This part pumps air by hand. It runs in a greased bore, Ø62.2 at the floor and widening evenly to Ø64 at the mouth, 105.5 mm higher. Going down it must seal against up to 69 kPa; going up it must let fresh air past. A 55 × 5 mm O-ring is available for it.

Measured from the bore's floor, a stop sleeve of Ø27.5 inside ends at 98 mm, and the stroke must be 85 mm. The cap's guide is 3 mm thick with its top at 138.5 mm. Its opening is a cross, 25.5 mm over the arms and 4.3 mm wide, with a Ø20.5 hole in the middle. The hand knob has a 20 × 2 mm inside thread, 0.5 deep, in a hole 9.8 mm deep; its mouth belongs 150 mm above the piston's underside.

The hand pushes with up to 220 N. We need 20,000 a year.

The bore tapers by 1.8 mm, so a squeezed ring would drag unevenly. I let the O-ring float and make it the intake valve too. Its groove is Ø51 and 6 mm wide. In the bore the ring's inside is at least Ø52.2, so air can pass behind it, and it has 1 mm of end play. Going up, it lies on the lower flange, where six notches 12 mm wide let air through. Going down, it seals on the plain upper flange.

The disc is Ø61.7 to clear the narrow end, and 13 mm high at the stop, which gives the 85 mm stroke.

The stem is a cross, 25 mm over ribs 3.8 mm thick. Even as a free-standing 150 mm column in PP it buckles only at about 700 N, against 220. Ribs also cool faster than a solid rod.

It is moulded in PP, split along the stem, with end cores for the disc's hollow and the threaded stud. The stud's wall is about 2.5 mm.

The model, in CadQuery:

```python
"""Piston."""

from math import cos, hypot, pi, radians, tan
import cadquery as cq

WALL = 3
DRAFT = 0.5
PLAY = 0.5  # thickens the floor of the stud's hollow
KNOB_THREAD = (20, 2, 0.5)
THREAD_START, THREAD_TAPER = 1.8, 1
PISTON_RING, GROOVE_D, SHUTTLE = (55, 5), 51, 1  # free, its outside is 2 to 4% over the bore; fitted, it floats 0.5 or more off the root
PARTING = 25
FLOOR = PARTING + 2.5
STEM_D, STEM_T, FLARE_D, KNOB_Z = 25, 3.8, 12, 197.5
KNOB_H = 13.3
KNOB_DEPTH = KNOB_H - WALL - 0.5
KNOB_TURNS = 2.5
RAISED = 20
PISTON_D = 61.7
PISTON_H = 13
NOTCHES = 6
PISTON_Z, GROOVE_W = FLOOR + RAISED, PISTON_RING[1] + SHUTTLE
STEM_L = KNOB_Z - PISTON_Z
STUD_TOP = STEM_L + KNOB_DEPTH


def drafted(d, start, end, draft=DRAFT):
    """A round boss, d across at height start, that narrows toward end."""
    length = abs(end - start)
    cone = cq.Solid.makeCone(
        d / 2, d / 2 - length * tan(radians(draft)), length,
        cq.Vector(0, 0, start), cq.Vector(0, 0, end - start),
    )
    return cq.Workplane(obj=cone)


def cross(d, t, height, taper=0):
    """Four ribs within a circle; the pair along y is drafted."""
    reach = d / 2 + 1
    tip = t / 2 - reach * tan(radians(DRAFT))
    arm = (
        cq.Workplane("XY")
        .polyline([(-t / 2, 0), (t / 2, 0), (tip, reach), (-tip, reach)])
        .close()
        .extrude(height, taper=taper)
    )
    # The circle's seam is turned to lie between the ribs
    bound = cq.Workplane("XY").circle(d / 2).extrude(height).rotate((0, 0, 0), (0, 0, 1), 45)
    return (
        cq.Workplane("XY")
        .rect(d + 1, t)
        .extrude(height, taper=taper)
        .union(arm)
        .union(arm.rotate((0, 0, 0), (0, 0, 1), 180))
        .intersect(bound)
    )


def thread(d, pitch, depth, turns, start=THREAD_START, taper=THREAD_TAPER):
    """A right-hand ridge with 30 degree flanks and a crowned crest."""
    flank = [(h, 0.225 * pitch + (0.6 * depth - h) * tan(radians(30))) for h in (-0.2, 0.9 * depth)]
    section = [*flank, (depth, 0), *[(h, -w) for h, w in flank[::-1]]]
    r = d / 2 - depth - start * tan(radians(taper))
    # The helix is measured along the slope of its cone
    slant = turns * pitch / cos(radians(taper))
    helix = cq.Wire.makeHelix(pitch, slant, r, cq.Vector(0, 0, start), angle=-taper).Edges()[0]
    # One edge per half turn; the helix is parametrized by its unrolled length
    halves = round(2 * turns)
    half = slant / pitch * hypot(2 * pi, pitch) / halves
    path = cq.Wire.assembleEdges([helix.trim(k * half, (k + 1) * half) for k in range(halves)])
    return (
        cq.Workplane("XZ")
        .polyline([(r + h, start + w) for h, w in section])
        .close()
        .sweep(cq.Workplane(obj=path), isFrenet=True, transition="transformed")
    )


def threaded_boss(d, pitch, depth, length, turns):
    """It stands on z = 0, where the knob's mouth comes to lie."""
    return drafted(d - 2 * depth, 0, length, THREAD_TAPER).union(thread(d, pitch, depth, turns))


def piston_notches():
    """On the upstroke the ring lies on the lower flange, and air passes inside it and out through these."""
    return (
        cq.Workplane("XY")
        .polarArray(GROOVE_D / 2 - 1 + 10 / 2, 30, 360, NOTCHES)
        .rect(10, 12)
        .extrude(WALL + 0.5, taper=3)
    )


def stud_hollow():
    return drafted(KNOB_THREAD[0] - 2 * WALL, STUD_TOP, STEM_L + WALL + PLAY, 1).union(
        drafted(5, STUD_TOP, STEM_L - 5)
    )


land, root, shelf = PISTON_D / 2, GROOVE_D / 2, WALL + GROOVE_W
stud = threaded_boss(*KNOB_THREAD, KNOB_DEPTH, turns=KNOB_TURNS).union(
    drafted(KNOB_THREAD[0] - 2 * KNOB_THREAD[2], 0, -0.5, 85)
)

# Grooved disc, hollow and ribbed underneath; on the downstroke the ring seals on its upper flange
disc = (
    cq.Workplane("XZ")
    .polyline([
        (root - WALL, 0), (land - 1.2, 0), (land, 1.2), (land, WALL - 0.15), (root, WALL + 0.25), (root, shelf - 0.25),
        (land, shelf + 0.15), (land, shelf + WALL), (0, PISTON_H + 0.75), (0, PISTON_H - WALL), (root - WALL - 0.3, shelf),
    ])
    .close()
    .revolve(360, (0, 0, 0), (0, 1, 0))
    .edges(cq.selectors.NearestToPointSelector((0, 0, shelf)))
    .fillet(1)
    .union(cross(2 * root - WALL, 2.5, -GROOVE_W, taper=1).translate((0, 0, shelf + 1.5)))
    .cut(piston_notches())
)

# Cross-ribbed stem, flaring into the knob's stud
stem = (
    cross(STEM_D, STEM_T, STEM_L - shelf - WALL)
    .edges("|Z")
    .fillet(1)
    .translate((0, 0, shelf + WALL))
)
piston = (
    disc.union(stem)
    .union(drafted(FLARE_D, STEM_L, STEM_L - 10, 20))
    .union(stud.translate((0, 0, STEM_L)))
    .cut(stud_hollow())
)

result = piston
```
